A 9 V block battery hangs across the car under the deck of a small classroom robot. Two of these parts, 36 mm apart, hold it. Sizes are from the deck's underside at the centre of the part's opening; y is rearward.

- The deck is 3 mm thick and the opening is a cross of two slots, 6.8 x 3.25 mm.
- Batteries vary from 24.5 to 26.5 mm along y and from 15.5 to 17.5 mm in height. The largest is centred at y = 4.5. The top lies 4.5 mm down.
- A stop, 3 mm thick, crosses this part at y = 5.5 and fills the top 1.75 mm there.
- Pupils push the battery in from the front and take it out the same way, without tools.
- The battery weighs 45 g and must not rattle out when the car is carried.
- The floor is 40.4 mm down.
- Quantity: 2,000 a year.

A 2 mm spread in battery height rules out a fixed pocket, so the part is a C-shaped spring, open to the front. It is laser cut from 3 mm acetal, which can be flexed at every battery change.

The battery lies under a bar 4.5 mm deep. A nose on the lower arm stands 16.6 mm below that bar. A 17.5 mm battery pushes it down 0.9 mm and is gripped. A 15.5 mm one has 1.1 mm of play, but the front lip is 3.4 mm deep and still covers 2.3 mm of it while it lies level. It can also tilt over the nose, which is 12.75 mm ahead of its rear edge: the front edge of a battery 24.5 mm wide then dips 1.1 x 24.5 / 12.75 = 2.1 mm, and the lip covers 1.3 mm. To remove a battery, the pupil presses its front edge down past the lip.

The rear post is 3.5 mm wide and bends together with the arm, which keeps the spring soft. One split peg snaps into the deck. A slot beside it, 3.25 mm wide and 2 mm deep, takes the stop.

CAD program (CadQuery, mm):

```python
"""Battery mount. Hangs from y = 0, the deck's underside, open to the front. Here y is up, and x is rearward: the brief's y. The nose on its sprung arm, drawn as cut, presses the battery up to the bar, behind the lip"""

import cadquery as cq

SHEET = 3  # white acetal, set to each batch as measured; the deck's cross-shaped openings and the half laps follow it
PLATE = 3  # red acrylic, set to each batch as measured; the pegs' catches follow it
PLAY = 0.25  # of a sheet in a slot, and under a hook
GRID = 18  # from one of the deck's cross-shaped openings to the next along a row
STEP = GRID / 2  # half of that
STAR_W = SHEET + PLAY
STAR_ROOT_R = 0.6
PEG_W = 6.6
PEG_HEAD, HEAD_GAP = 3.4, 2.2  # height beyond the sheet, and room between the two heads
BARB = 0.6
PRONG = 1.25
PEG_DRAW = 0.25  # the barb's 45 degree catch starts so far inside the sheet, and draws the shoulder tight
SLIT_DEEP = 3.9  # into a narrow foot
RELIEF_W, RELIEF_DEEP = 2.2, 2  # frees a prong from a wide shoulder
ROOT_W, ROOT_DEEP = 0.8, 1  # rounds a prong's root beside a narrow shoulder
BAR_H = 4.5  # the bar of a mount, between deck and load
BATTERY_W = 26.5
BATTERY_D = 17.5
BATTERY_Y = STEP / 2
BATTERY_GRIP = 16.6  # IEC 60086 allows 24.5 to 26.5 by 15.5 to 17.5: a thicker battery is gripped, and the thinnest is shut in behind 2.3 of the lip, or 1.3 when its front edge dips
BATTERY_JAW, BATTERY_LIP, BATTERY_NOSE_Y = 3.5, 3.4, 3
STOP_Y = (PEG_W + STAR_W) / 2 + BARB  # the stop lies beside the mounts' pegs


def outline(*corners):
    """A piece of the sheet through corners (x, y) or (x, y, radius)."""
    points = [cq.Vector(*corner[:2]) for corner in corners]
    face = cq.Face.makeFromWires(cq.Wire.makePolygon(points, close=True))
    for point, (x, y, *radius) in zip(points, corners):
        if radius:
            vertex = min(face.Vertices(), key=lambda v: (v.Center() - point).Length)
            face = face.fillet2D(radius[0], [vertex])
    return cq.Workplane("XY").add(face.outerWire()).toPending().extrude(SHEET / 2, both=True)


def peg(grip=PLATE, gap=HEAD_GAP):
    """Two barbed prongs that stand on y = 0 and pass through sheets of that thickness; gap lies between their heads."""
    side, catch, top = PEG_W / 2, grip - PEG_DRAW, grip + PEG_HEAD
    tip = side - 0.3
    round_off = (tip - gap / 2) / 2
    prong = outline((side - PRONG, 0), (side, 0), (side, catch), (side + BARB, catch + BARB), (side + BARB, grip + 1, 1), (tip, top, round_off),
                    (gap / 2, top, round_off), (gap / 2, grip + 1.2, 0.5), (side - PRONG, grip, 0.5))
    return prong.mirror("YZ", union=True)


def peg_slit(deep=SLIT_DEEP, reliefs=False):
    """The round-ended cuts below y = 0 that give a peg's prongs their length and round their roots."""
    notch_w, notch_deep = (RELIEF_W, deep) if reliefs else (ROOT_W, ROOT_DEEP)
    notches = (
        cq.Workplane("XY")
        .rarray(PEG_W + notch_w, 1, 2, 1)
        .slot2D(2 * notch_deep, notch_w, 90)
        .extrude(SHEET / 2, both=True)
    )
    return cq.Workplane("XY").box(PEG_W - 2 * PRONG, 2 * deep, SHEET).edges("|Z").fillet(1.5).union(notches)


front, rear = BATTERY_Y - BATTERY_W / 2, BATTERY_Y + BATTERY_W / 2 + PLAY
shelf, nose, at = -BAR_H - BATTERY_D - PLAY, -BAR_H - BATTERY_GRIP, BATTERY_NOSE_Y
lip = [(front - 5, 0, 1), (front - 5, -BAR_H, 1), (front - 1, -BAR_H - BATTERY_LIP, 0.5), (front, -BAR_H - BATTERY_LIP, 0.4), (front, -BAR_H, 0.5)]
arm = [(rear, -BAR_H, 1), (rear, shelf, 1.5), (at + 1.5, shelf, 0.5), (at + 0.5, nose, 0.5), (at - 0.5, nose, 0.8), (at - 5, shelf - 1.6, 0.3), (at - 5, shelf - 2.6, 0.3)]
body = outline(*lip, *arm, (rear + BATTERY_JAW, shelf - BATTERY_JAW, 4), (rear + BATTERY_JAW, 0, 1.5))
prongs, slit = peg(), peg_slit(RELIEF_DEEP, reliefs=True)
# half lap for the stop
half_lap = cq.Workplane("XY").box(STAR_W, 2 * RELIEF_DEEP, SHEET).edges("|Z").fillet(STAR_ROOT_R).translate((STOP_Y, 0, 0))

result = body.cut(slit).cut(half_lap).union(prongs)
```
